To adjust the finger tendons of a forearm prosthesis, a fitter takes this cover off its inner side and puts it back many times; 200 are needed a year. The opening faces inward, turned 22.5° about the forearm's centre line toward its upper side. It runs from 109 to 211 mm from the elbow axis, with long edges in a plane 14.5 mm from the forearm's centre line and 5 mm corner radii, in a skin that measures 58 × 60 mm outside (width × height) at 120 mm and 54 × 57 mm at 195 mm. Tabs with M3 threaded inserts stand at 114.5 and 205.5 mm, each with a recess 8.4 mm wide and 1 mm deep whose floor is 25.2 and 22.2 mm from the centre line, moving parts reach out to 21.5 mm from that line, and the load is only knocks and handling.

It has to continue the forearm's curved skin without a step, so it takes the same outer surface and is cut out by the opening's outline. PA12 powder printing makes that free shape without a mould, and it is printed lying down beside its shell.

The wall is 2 mm, which leaves the moving parts clear. The long edges rest on the shell's edges and carry any push from outside. At both ends there is 0.3 mm of play, so that it drops in without filing.

Under each screw an 8 mm boss reaches down 4 mm from the head and sinks 1 mm into the tab's recess. The bosses place the hatch before the screws are in, and keep them from bending the thin skin. The M3 heads are countersunk flush, so nothing catches on a sleeve.

The model, in CadQuery:

```python
"""Forearm hatch."""

import math
import cadquery as cq

WALL, SKIN = 2.5, 2
FAR = 60  # a cut that runs right through
CLEARANCE = {2.5: 2.9, 3: 3.4, 4: 4.5}
SUNK_HEAD = 2.24  # ISO 10642, in diameters
BOSS_Y = 37.5
EYE_Y = 43.9
THRUST_T = 0.5
HUB_PLAY = 0.2
HUB_Y = BOSS_Y + THRUST_T + HUB_PLAY
CORD_R = 17
CORD_Y = (HUB_Y + EYE_Y) / 2
FOREARM = [
    (-6, -43, 36, -32, 41, (3.2, 2.1), -10),
    (17, -44, 36, -34, 40, (3.1, 2), -10),
    (31, -43, 35.5, -31, 36, (2.7, 2), -7),
    (45, -39, 34, -28, 32, (2.3, 2), -3),
    (70, -34, 31, -28, 30, (2.1, 2), -1),
    (94, -31, 30, -29, 29, (2.1, 2.1), -1),
    (120, -29, 29, -30, 30, (2.2, 2.2), 0),
    (165, -28, 28, -30, 30, (2.2, 2.2), 0),
    (195, -27, 27, -28, 29, (2.1, 2.1), 0),
    (220, -25, 25, -25, 26, (2, 2), 0),
]
FOREARM_WALLS = [WALL if row[0] < 60 else SKIN for row in FOREARM]  # thicker where the hinge's ears stand
BAY_ROLL = math.degrees(math.atan2(CORD_R, CORD_Y))
HATCH_X, HATCH_Y, HATCH_ROUND, HATCH_PLAY = (109, 211), 14.5, 5, 0.3  # on the inner side, over the trim screws
HATCH_SCREWS = [(114.5, 29.2), (205.5, 26.2)]
HATCH_BOSS = (8, 4)
BAY = cq.Location((0, 0, 0), (1, 0, 0), BAY_ROLL)  # Y toward the hatch


def section(x, y0, y1, z0, z1, fullness, mid):
    """The outline across X at x, widest at height mid. Fullness, above and below: 2 is an ellipse, 6 nearly square."""
    y, half, edges = (y0 + y1) / 2, (y1 - y0) / 2, []
    for high, power in zip((z1 - mid, z0 - mid), fullness):
        turns = [k * math.pi / 400 for k in range(401)]
        rise = [abs(math.sin(t)) ** (2 / power) if 0 < k < 400 else 0 for k, t in enumerate(turns)]
        fine = [
            cq.Vector(x, y + half * math.copysign(abs(math.cos(t)) ** (2 / power), math.cos(t)), mid + high * r)
            for t, r in zip(turns, rise)
        ]
        run = [0]
        for a, b in zip(fine, fine[1:]):
            run.append(run[-1] + (b - a).Length)
        points = [fine[0]]
        for k in range(1, 12):
            s = run[-1] * k / 12
            i = sum(r <= s for r in run) - 1
            points.append(fine[i] + (fine[i + 1] - fine[i]) * ((s - run[i]) / (run[i + 1] - run[i])))
        points.append(fine[-1])
        ways = [cq.Vector(0, 0, way * high).normalized() * (run[-1] / 12) for way in (1, -1)]
        edges.append(cq.Edge.makeSpline(points, tangents=ways, parameters=list(range(13)), scale=False))
    return cq.Wire.assembleEdges(edges)


def even(rows, count=20):
    """Rows at even steps, on curves that pass through the given ones and never overshoot them."""
    flat = [(*r[:5], *r[5], r[6]) for r in rows]
    steps = [math.hypot(b[0] - a[0], max(abs(v - u) for u, v in zip(a[1:5], b[1:5]))) for a, b in zip(flat, flat[1:])]
    rates = [[(v - u) / h for u, v in zip(a, b)] for a, b, h in zip(flat, flat[1:], steps)]
    slopes = [
        rates[0],
        *([2 * p * q / (p + q) if p * q > 0 else 0 for p, q in zip(a, b)] for a, b in zip(rates, rates[1:])),
        rates[-1],
    ]
    out = []
    for i in range(count):
        s, k = i * sum(steps) / (count - 1), 0
        while k < len(steps) - 1 and s > steps[k]:
            s, k = s - steps[k], k + 1
        t, h = s / steps[k], steps[k]
        r = [
            (1 + 2 * t) * (1 - t) ** 2 * a + t * (1 - t) ** 2 * h * p + t * t * (3 - 2 * t) * b + t * t * (t - 1) * h * q
            for a, b, p, q in zip(flat[k], flat[k + 1], slopes[k], slopes[k + 1])
        ]
        out.append((*r[:5], (r[5], r[6]), r[7]))
    return out


def body(rows, walls=None):
    """A smooth solid along X through the rows; with a wall for each row, the room inside it."""
    if walls:
        near = [(rows[max(k - 1, 0)], rows[min(k + 1, len(rows) - 1)]) for k in range(len(rows))]
        rows = [
            (
                r[0],
                *(r[i] + t * math.hypot(1, (b[i] - a[i]) / (b[0] - a[0])) * (1 if i % 2 else -1) for i in range(1, 5)),
                *r[5:],
            )
            for r, (a, b), t in zip(rows, near, walls)
        ]
    return cq.Workplane(obj=cq.Solid.makeLoft([section(*r) for r in even(rows)]))


def countersink(d, depth, place, above=3):
    """The hole for an ISO 10642 screw whose head ends at the origin of place."""
    head, hole = SUNK_HEAD * d / 2, CLEARANCE[d] / 2
    profile = [(0, -depth), (hole, -depth), (hole, hole - head), (head + 0.1, 0.1), (head + 0.1, above), (0, above)]
    tool = cq.Workplane("XZ").polyline(profile).close().revolve(360, (0, 0, 0), (0, 1, 0))
    return cq.Workplane(obj=tool.val().moved(place))


HATCH_SCREW_HEADS = [BAY * cq.Location((x, y, 0), (1, 0, 0), -90) for x, y in HATCH_SCREWS]
HATCH_SEATS = [head * cq.Location((0, 0, -HATCH_BOSS[1])) for head in HATCH_SCREW_HEADS]


def hatch_window(inset=0):
    back, front = HATCH_X[0] + inset, HATCH_X[1] - inset
    return (
        cq.Workplane("XY")
        .box(front - back, FAR - HATCH_Y, 2 * FAR, centered=(False, False, True))
        .edges("|Z")
        .fillet(HATCH_ROUND)
        .translate((back, HATCH_Y, 0))
        .rotate((0, 0, 0), (1, 0, 0), BAY_ROLL)
    )


room = body(FOREARM, FOREARM_WALLS)
for seat in HATCH_SEATS:
    room = room.cut(cq.Workplane(cq.Plane(seat)).circle(HATCH_BOSS[0] / 2).extrude(FAR))

hatch = body(FOREARM).intersect(hatch_window(HATCH_PLAY)).cut(room)
for head in HATCH_SCREW_HEADS:
    hatch = hatch.cut(countersink(3, HATCH_BOSS[1], head))

result = hatch
```
